This part closes the front of a small walking robot's torso and holds its two hip servos; 300 are needed a year. Positions are sideways and up from the midpoint between the hip axes. The axes are at ±31.5 mm and run fore and aft. Each servo has M2 threads 7 mm either side of its axis at height 21.5, and on its axis line at 28.5; its 20 mm horn turns in the part's own plane. Side walls, 120.4 mm apart outside, offer M3 threads at ±52, at heights 45, 64 and 85, and a deck's underside lies at 94. A chest cover's M2 standoffs stand at (±35.5, 84) and (0, 21). A battery plug of 9.9 × 5.2 mm must pass near (−10.8, 28.5) without chafing its wires. Each hip can stall at 1.47 N m, shared with a like wall behind the servo.

All neighbours meet this part in one plane, so it can stay a flat laser cut in 1.5 mm aluminium, powder coated, with no bends to hold in tolerance. A stalled hip loads six screws, three in each wall. The worst takes about 1470 × 7.4 / 261 = 42 N, which on a 2 mm screw in 1.5 mm sheet is 14 MPa of bearing pressure.

Round each hip axis the edge is cut to a 12 mm radius, 2 mm clear of the horn. The top ends at 93.5 mm, half a millimetre under the deck, so that the side walls alone hold the deck. The M3 holes are 3.6 mm, which takes up scatter in the bent walls, but the plate must then be squared by eye. A 16 mm hole takes a rubber grommet with a 12 mm bore; the plug's diagonal is 11.2 mm.

The model, in FreeCAD:

```python
"""Front plate."""

import math

import FreeCAD as App
import Part
from FreeCAD import Vector

SHEET = 1.5  # thickness of this plate and of the side walls
M2_CLEAR = 2.4
M3_CLEAR = 3.6
GROMMET_HOLE = 16
SERVO_HEIGHT = 40.4
SERVO_FACE = SERVO_HEIGHT / 2
DISC_FACE = 24.5
DISC_CIRCLE = 14
FIX_CENTRE = 21.5
FIX_END = (FIX_CENTRE + DISC_CIRCLE / 2, 0)
FIX_LEFT, FIX_RIGHT = (FIX_CENTRE, DISC_CIRCLE / 2), (FIX_CENTRE, -DISC_CIRCLE / 2)
FIX_HOLES = [FIX_LEFT, FIX_RIGHT, FIX_END]
YOKE_REACH = 24
HIP_X = 31.5
SHOULDER_X = 87
SHOULDER_SERVO_X = SHOULDER_X - YOKE_REACH - DISC_FACE
SIDE_X = SHOULDER_SERVO_X + SERVO_FACE  # inside of a side plate
TORSO_X = SIDE_X + SHEET
WAIST_Z, DECK_Z = 40, 94
DECK_GAP = 0.5
PELVIS_FLANK = [(41, 6), (45, 8), (52, 34)]
PELVIS_BOTTOM, PELVIS_CLEAR = -7.5, 12
PELVIS_HOLES, PELVIS_SPARE_Z = (10, -2), 13.5
KEY_SLOT, KEY_SLOT_END = 5.5, 23.5
FRAME_SCREW_X, FRAME_SCREW_Z, HOLDER_SCREW_Z = 52, (45, 85), 64
WAIST_GROMMET = (10.8, 28.5)
CHEST_SCREWS = [(-35.5, 84), (35.5, 84), (0, 21)]


def holes(points, diameter=M2_CLEAR):
    return [Part.makeCylinder(diameter / 2, SHEET, Vector(x, y, 0)) for x, y in points]


def both_sides(points):
    """The right half of an outline, and its mirror image."""
    return [*points, *[(-x, y) for x, y in reversed(points) if x]]


HIP_SCREWS = [(side * HIP_X + y, x) for side in (1, -1) for x, y in FIX_HOLES]
SPARE_HOLES = [(side * HIP_X + y, PELVIS_SPARE_Z) for side in (1, -1) for y in (FIX_LEFT[1], FIX_RIGHT[1])]
FRAME_SCREWS = [(side * FRAME_SCREW_X, z) for side in (1, -1) for z in FRAME_SCREW_Z]
CRADLE_SCREWS = both_sides([(FRAME_SCREW_X, HOLDER_SCREW_Z)])
FRONT_GROMMETS = [(-WAIST_GROMMET[0], WAIST_GROMMET[1])]


def clearance_end():
    """Where the round clearance at the hip axis runs out through the flank."""
    (x1, y1), (x2, y2) = PELVIS_FLANK[:2]
    dx, dy = x2 - x1, y2 - y1
    a = dx**2 + dy**2
    b = (x1 - HIP_X) * dx + y1 * dy
    c = (x1 - HIP_X) ** 2 + y1**2 - PELVIS_CLEAR**2
    t = (-b + math.sqrt(b**2 - a * c)) / a
    return x1 + t * dx, y1 + t * dy


def upright_edges(shape):
    return [e for e in shape.Edges if abs(e.CenterOfMass.z - SHEET / 2) < 0.01 and abs(e.Length - SHEET) < 0.01]


def torso_wall():
    """The wall that this plate shares with the one behind the servos. Its x runs sideways and its y up, from the midpoint between the hip axes."""
    inner_x = HIP_X - PELVIS_CLEAR
    end_x, end_y = clearance_end()
    pelvis = both_sides([(inner_x, 0), (inner_x, PELVIS_BOTTOM)])
    torso = both_sides([
        (end_x, end_y),
        *PELVIS_FLANK[1:],
        (PELVIS_FLANK[-1][0], WAIST_Z),
        (TORSO_X, WAIST_Z),
        (TORSO_X, DECK_Z - DECK_GAP),
    ])
    right_arc, left_arc = [
        Part.Arc(
            Vector(side * inner_x, 0, 0),
            Vector(side * HIP_X, PELVIS_CLEAR, 0),
            Vector(side * end_x, end_y, 0),
        ).toShape()
        for side in (1, -1)
    ]
    outline = Part.Wire([
        *Part.makePolygon([Vector(x, y, 0) for x, y in pelvis]).Edges,
        left_arc,
        *Part.makePolygon([Vector(x, y, 0) for x, y in reversed(torso)]).Edges,
        right_arc,
    ])
    wall = Part.Face(outline).extrude(Vector(0, 0, SHEET))
    wall = wall.makeFillet(1.5, [e for e in upright_edges(wall) if abs(e.CenterOfMass.y - PELVIS_BOTTOM) < 0.01])

    slots = []
    for x in (HIP_X, -HIP_X):
        slot = Part.makeBox(KEY_SLOT, 2 * KEY_SLOT_END, SHEET, Vector(x - KEY_SLOT / 2, -KEY_SLOT_END, 0))
        slots.append(slot.makeFillet(1, upright_edges(slot)))
    return wall.cut(
        slots
        + holes(SPARE_HOLES)
        + holes(both_sides([PELVIS_HOLES]) + HIP_SCREWS)
        + holes(FRAME_SCREWS + CRADLE_SCREWS, M3_CLEAR)
    )


plate = torso_wall().cut(holes(CHEST_SCREWS) + holes(FRONT_GROMMETS, GROMMET_HOLE))

result = plate
Part.show(result)
```
